Where the supply lead leaves a small greased servo, this part keeps dust out and protects the lead from the edge of the housing as it is bent and tugged. The lead is three round cores of 1.35 mm side by side at 1.4 mm pitch; it passes through a notch 5.8 mm wide and 3.2 mm high, whose top is closed by a second housing part at assembly, and the inner face of the wall lies 1.25 mm in from the end face of the housing. One is fitted to each of 100,000 servos a year.

Closing the housing can do the sealing if the part is soft and slightly too big. It is moulded in nitrile rubber, which stands the grease inside.

The neck is 6.0 x 3.6 mm, so the notch squeezes it by 0.2 mm across and 0.4 mm in height. The way for the lead is a slot of 4.2 x 1.4 mm, only 0.05 mm larger than the cores, and the squeeze closes it on them. The lead can still be threaded through before assembly.

A flange on each side of the wall stops the part from being pulled either way. The outer one, 7.6 x 4.6 mm, also covers the edges of the notch. The neck between them is 1.3 mm long to suit the wall. Outside, a boot 3.7 mm long tapers from 5.7 x 3.2 to 5.3 x 2.8 mm and spreads the bend of the lead.

CAD program (CadQuery, mm):

```python
"""Grommet."""

import cadquery as cq

LOWER_SEAM = 6
WALL = 1.1
LEAD_IN = 0.3
COVER_INSET = 0.15
LIP_PLAY = 0.05
LEAD_Z = 4.4
WIRE_PITCH = 1.4
FLANGE, FLANGE_T, FLANGE_R = (7.6, 4.6), 1.1, 0.6
BOOT_ROOT, BOOT_TIP, BOOT_L, BOOT_R, BOOT_BLEND = (5.7, 3.2), (5.3, 2.8), 3.7, 0.7, 0.35
NECK, INNER_FLANGE, INNER_FLANGE_T = (5.8, 2 * (LOWER_SEAM - LEAD_Z)), (7.4, 3.8), 0.9
NECK_SQUEEZE, NECK_GRIP = 0.4, 0.2  # the case closes on the neck, which then grips the lead; sideways the notch holds it
BOOT_TIP_R = 0.25


def rounded(size, radius):
    """A rectangle with rounded corners."""
    return cq.Sketch().rect(*size).vertices().fillet(radius)


def make_grommet():
    """Along X, with the back of its outer flange at 0."""
    neck_l = COVER_INSET + WALL + LIP_PLAY
    flange = (
        cq.Workplane("YZ")
        .placeSketch(rounded(FLANGE, FLANGE_R))
        .extrude(-FLANGE_T)
        .faces("<X")
        .edges()
        .fillet(LEAD_IN)
    )
    boot = (
        cq.Workplane("YZ", origin=(-FLANGE_T, 0, 0))
        .placeSketch(
            rounded(BOOT_ROOT, BOOT_R),
            rounded(BOOT_TIP, BOOT_R).moved(cq.Location(cq.Vector(0, 0, -BOOT_L))),
        )
        .loft()
    )
    boot_root = cq.selectors.BoxSelector(
        (-FLANGE_T - 0.05, -BOOT_ROOT[0] / 2 - 0.05, -BOOT_ROOT[1] / 2 - 0.05),
        (-FLANGE_T + 0.05, BOOT_ROOT[0] / 2 + 0.05, BOOT_ROOT[1] / 2 + 0.05),
    )
    neck = cq.Workplane("YZ").rect(NECK[0] + NECK_GRIP, NECK[1] + NECK_SQUEEZE).extrude(neck_l)
    inner_flange = (
        cq.Workplane("YZ", origin=(neck_l, 0, 0))
        .placeSketch(rounded(INNER_FLANGE, FLANGE_R))
        .extrude(INNER_FLANGE_T)
    )
    lead = cq.Workplane("YZ").slot2D(3 * WIRE_PITCH, WIRE_PITCH).extrude(FLANGE_T + BOOT_L, both=True)
    return (
        flange.union(boot)
        .faces("<X")
        .edges()
        .fillet(BOOT_TIP_R)
        .edges(boot_root)
        .fillet(BOOT_BLEND)
        .union(neck)
        .union(inner_flange)
        .cut(lead)
    )


result = make_grommet()
```
